The upper wall of a drone's granule hopper is an open cylinder, standing on a funnel that already holds 3.2 litres. Its foot rests on the funnel's flange and is glued into a ring of 200.4 mm bore, 22 mm deep. At the top, a lid's plug of 197 mm diameter enters 12 mm; a 3 mm foam cord in its groove, 193.8 mm across, must be squeezed by about 30%. The hopper has to take 5 kg of granules at 0.65 kg per litre, and show the operator where 5 litres is reached for the 1 kg per litre kind. Fertiliser, sun and daily handling are its life. With two hoppers on each aircraft, 100 are needed a year, and every gram is carried in flight.

Granules barely load a wall like this: 1.8 kPa at the foot gives 0.2 MPa of hoop stress in a 1 mm wall. So I choose 1 mm ASA sheet, which stands sunlight, rolled hot over a form and welded along one seam. It weighs about 120 g.

The outside is 200 mm, to slip into the ring with room for glue. The 198 mm bore leaves the cord 2.1 mm, which is the 30% squeeze asked for.

Five kilograms of the lightest material is 7.7 litres, so 4.5 must fit above the funnel. That fills 146 mm. I make the wall 182 mm high, which leaves room for the lid's plug and an uneven heap.

After welding, the ends are faced and two details turned inside. A groove 0.3 mm deep has its upper edge at 59 mm, where 1.8 litres joins the funnel's 3.2. A lead-in, 0.5 mm deep over 3 mm, lets the cord enter without catching.

CAD program (FreeCAD, mm):

```python
"""Canister."""

import FreeCAD as App
import Part
from FreeCAD import Vector

CANISTER_D = 200
CANISTER_WALL = 1
CANISTER_TOP = 1016
CANISTER_LEAD_IN, FILL_Z, FILL_MARK = (0.5, 3), 893, (0.3, 2)  # 5 litres, the rated 5 kg of fertiliser, reach the mark at FILL_Z
LEDGE_Z = 833
FUNNEL_T = 1

CANISTER_L, CANISTER_MARK = (z - LEDGE_Z - FUNNEL_T for z in (CANISTER_TOP, FILL_Z))
CANISTER_BORE = CANISTER_D - 2 * CANISTER_WALL

canister = Part.makeCylinder(CANISTER_D / 2, CANISTER_L)
canister = canister.cut(Part.makeCylinder(CANISTER_BORE / 2, CANISTER_L))

mouth = Part.makeCone(
    CANISTER_BORE / 2,
    CANISTER_BORE / 2 + CANISTER_LEAD_IN[0],
    CANISTER_LEAD_IN[1],
    Vector(0, 0, CANISTER_L - CANISTER_LEAD_IN[1]),
)
canister = canister.cut(mouth)

mark = Part.makeCylinder(
    CANISTER_BORE / 2 + FILL_MARK[0],
    FILL_MARK[1],
    Vector(0, 0, CANISTER_MARK - FILL_MARK[1]),
)
canister = canister.cut(mark)

result = canister
Part.show(result)
```
